- Joins a front and a rear leg of a drone's landing gear and forms both their feet.
- Datum: the ground, z = 0, midway between the legs.
- The legs are upright tubes at x = ±422 mm, with a 25.4 mm bore, open at the bottom at z = 135. An M5 bolt crosses each at z = 172, along y, square to the plane of the two legs. From z = 202 up, a tube welded to the leg may distort the bore.
- Foam, 4 mm thick, will be wrapped round the feet.
- Stones up to 50 mm high must pass under the middle 350 mm.
- Hard landing: 574 N upward at each foot.
- Grass, mud and rain; 120 a year.

One bent tube can be both feet and the tie between them. A 25 mm tube slides into the legs with 0.4 mm of play. It goes up to z = 200, just short of the weld, so 65 mm of it sits in each leg with the bolt through it.

Below the leg it bends inward at 80 mm radius, a little over three diameters, touches down, and rises again at 27° to a level middle. Its underside there is 58 mm up, clear of the stones, so the aircraft stands on its four feet. At the bends the tube stays 4 mm off the ground, for the foam.

The foot touches 80 mm inboard of the leg: 574 N x 0.08 m = 46 N m at the leg's mouth. With a 2 mm wall the modulus is 770 mm³ and the stress 60 MPa.

6061 is bent in temper T4, not annealed, and then aged to T6, and powder coating keeps off the mud.

CAD program (build123d, mm):

```python
"""Skid."""

import math
from build123d import *

CLEAR = {3: 3.4, 4: 4.5, 5: 5.5, 6: 6.6, 8: 9, 12: 13}
GEAR_X = 422
SKID_D, SKID_WALL, SKID_BEND, SKID_TOP, SKID_ARCH_Z, SKID_RISE, SKID_BOLT_Z = 25, 2, 80, 200, 71, 27, 172
WRAP_T = 4


def bent_path(points, radius):
    """The centre line of a tube through the corner points, with one radius at every bend."""
    points = [Vector(p) for p in points]
    edges, here = [], points[0]
    for before, corner, after in zip(points, points[1:], points[2:]):
        a, b = (corner - before).normalized(), (after - corner).normalized()
        reach = radius * math.tan(math.radians(a.get_angle(b)) / 2)
        edges += [Edge.make_line(here, corner - a * reach), Edge.make_tangent_arc(corner - a * reach, a, corner + b * reach)]
        here = corner + b * reach
    return Wire(edges + [Edge.make_line(here, points[-1])])


def tube_section(path, d, wall):
    with BuildSketch(Plane(path @ 0, z_dir=path % 0)) as section:
        Circle(d / 2)
        Circle(d / 2 - wall, mode=Mode.SUBTRACT)
    return section.sketch


HEEL_Z = SKID_D / 2 + WRAP_T + SKID_BEND - SKID_BEND * math.tan(math.radians(90 + SKID_RISE) / 2)
SKID_SIDE = [(GEAR_X, 0, SKID_TOP), (GEAR_X, 0, HEEL_Z), (GEAR_X - (SKID_ARCH_Z - HEEL_Z) / math.tan(math.radians(SKID_RISE)), 0, SKID_ARCH_Z)]
SKID_POINTS = [(-x, y, z) for x, y, z in SKID_SIDE] + SKID_SIDE[::-1]

path = bent_path(SKID_POINTS, SKID_BEND)
with BuildPart() as skid:
    sweep(tube_section(path, SKID_D, SKID_WALL), path)
    with Locations((-GEAR_X, 0, SKID_BOLT_Z), (GEAR_X, 0, SKID_BOLT_Z)):
        Cylinder(CLEAR[5] / 2, 2 * SKID_D, rotation=(90, 0, 0), mode=Mode.SUBTRACT)

result = skid.part
```
